Three power devices of a mains converter need cooling and a firm mount. 200,000 a year.

Datum: board's top face; x along the air, from the middle of the mounting face.

- Devices, all on one upright face: screw axes 17.65 mm above the board at x −17.8, −1 and 9.9; widths 22, 10.2 and 10.2 mm; tabs 3.5, 2.8 and 2.8 mm thick. Their M3 screws are 7 mm long under the washer.
- Heat: 10 W in all from 230 V mains, 20 W from 100 V.
- Board: two holes for 2 mm solder pins at x ±26, 2.25 mm behind the face. The pins' collars hold the part 2 mm above the tracks.
- Air along x, about 3 to 5 m/s, up to 45 °C.
- Room: x −33 to 32, 13 mm behind the face, 32 mm above the board.

Air runs along x, so a constant section with fins in that direction suits, and I extrude it in 6063-T6 and saw it to 58 mm. That length carries the wide device right to one end.

The plate is 4.5 mm thick. It gives the screws at least 3.5 mm of thread and leaves 1.25 mm of metal on each side of the 2 mm pin holes, which are drilled 6 mm up from below.

Behind it stand seven fins, 8 mm long and 1.2 mm thick, at 4.3 mm pitch. The depth is 12.5 mm in all. The screw holes lie midway between two fins, so drill and tap break out in the 3.1 mm gap.

The finned side has about 8,000 mm². At 40 to 50 W/m²K, 20 W raises it 50 to 62 K above the air, so in air of 45 °C it runs at about 107 °C at worst. That is high, and I would test it first from 100 V.

The model, in CadQuery:

```python
"""Boost heat sink. z = 0 is its underside, 2 mm above the board's top face; y = 0 is the mounting face, with the fins toward -y."""

import cadquery as cq

M3 = 3
SINK_H, SINK_PLATE, FIN_L, FIN_T, FINS = 27, 4.5, 8, 1.2, 7
FIN_PITCH = (SINK_H - FIN_T) / (FINS - 1)
SINK_SCREW_Z = FIN_T / 2 + 3.5 * FIN_PITCH
SINKS = {"boost": (80.3, -11.5, 58, (-17.8, -1, 9.9)), "bridge": (170, 3.5, 26, (-6.2, 6.2))}  # middle, face, length, screws
SINK_PIN, SINK_PIN_DEPTH, SINK_PIN_END = 2, 5, 3

name = "boost"

_, _, length, screws = SINKS[name]
plate = cq.Workplane("XY").box(length, SINK_PLATE, SINK_H, centered=(True, False, False)).translate((0, -SINK_PLATE, 0))
fins = (
    cq.Workplane("YZ", origin=(0, -SINK_PLATE - FIN_L / 2, SINK_H / 2))
    .rarray(1, FIN_PITCH, 1, FINS)
    .rect(FIN_L, FIN_T)
    .extrude(length / 2, both=True)
)
screw_holes = (
    cq.Workplane("XZ")
    .pushPoints([(x, SINK_SCREW_Z) for x in screws])
    .circle(M3 / 2)
    .extrude(SINK_PLATE)
)
pin_holes = (
    cq.Workplane("XY")
    .pushPoints([(side * (length / 2 - SINK_PIN_END), -SINK_PLATE / 2) for side in (-1, 1)])
    .circle(SINK_PIN / 2)
    .extrude(SINK_PIN_DEPTH + 1)
)
sink = plate.union(fins).cut(screw_holes).cut(pin_holes)

result = sink
```
